Round the edge of each board of a smoker's bellows, something must clamp the leather wall airtight against 0.02 bar and give the fingers a hold. The board is 178 x 125 x 10 mm; the leather adds 0.5 mm on three edges and 1.0 mm at the hinge end, and flexes right at the board's inner face. Round-headed tacks, 1.2 mm thick with 3.6 mm heads, go through into the pine. Bare hands grip it outdoors, and there are two boards in each smoker, so 20,000 are needed a year.

I use flat DC01 strip, 12.7 x 0.9 mm, with rounded edges, since both the leather and the hand bear on them. It is pierced, bent to a frame on a strip former and tinned against rust.

The frame starts 0.5 mm back from the board's inner face, so the leather bends over wood and not over steel. Its width carries it 3.2 mm past the outer face, and that lip is the finger grip.

The 1.4 mm tack holes are 24 mm apart, seven on each long side and five on each end, for an even clamp. They lie 6.85 mm from the inner face, which leaves 3.15 mm of pine on the other side, or 2.6 tack diameters. The ends of the strip butt with a 0.6 mm gap at the hinge end, away from the fingers. The joint is midway between two tacks, so both ends are held down.

CAD program (CadQuery, mm):

```python
"""Edge strip."""

import cadquery as cq

CLOTH = 0.5
CLOTH_R = 0.5
BOARD_L = 178
BOARD_W = 125
STRIP_W, STRIP_T, STRIP_EDGE = 12.7, 0.9, 0.4  # flat strip with rolled, round edges
STRIP_BACK = 0.5  # the strip stands back from the board's inner face, where the cloth flexes
STRIP_JOINT, STRIP_GAP = 36, 0.6  # its ends butt at the hinge end, so far off the middle
TACK_HOLE = 1.4
TACK_PITCH = 24
SIDE_TACKS = [-TACK_PITCH * (i + 0.5) for i in range(7)]
END_TACKS = [TACK_PITCH * i for i in range(-2, 3)]
TACK_Z = STRIP_BACK + STRIP_W / 2

STRIP_CORNER, STRIP_SIDE, STRIP_END = CLOTH_R + CLOTH, BOARD_L + CLOTH - 2 * CLOTH_R, BOARD_W - 2 * CLOTH_R


def rounded_block(radius):
    """A block as high as the strip, with its upright corners rounded about the strip's bend centres."""
    return (
        cq.Workplane("XY", origin=(-STRIP_SIDE / 2, 0, STRIP_BACK))
        .rect(STRIP_SIDE + 2 * radius, STRIP_END + 2 * radius)
        .extrude(STRIP_W)
        .edges("|Z")
        .fillet(radius)
    )


strip = rounded_block(STRIP_CORNER + STRIP_T).cut(rounded_block(STRIP_CORNER))
strip = strip.faces("<Z or >Z").edges().fillet(STRIP_EDGE)

joint = cq.Workplane("XY", origin=(2 * CLOTH + STRIP_T / 2, STRIP_JOINT, TACK_Z)).box(2 * STRIP_T, STRIP_GAP, 2 * STRIP_W)
side_holes = (
    cq.Workplane("XZ")
    .pushPoints([(x, TACK_Z) for x in SIDE_TACKS])
    .circle(TACK_HOLE / 2)
    .extrude(BOARD_W, both=True)
)
end_holes = (
    cq.Workplane("YZ")
    .pushPoints([(y, TACK_Z) for y in END_TACKS])
    .circle(TACK_HOLE / 2)
    .extrude(2 * BOARD_L, both=True)
)

result = strip.cut(joint).cut(side_holes).cut(end_holes)
```
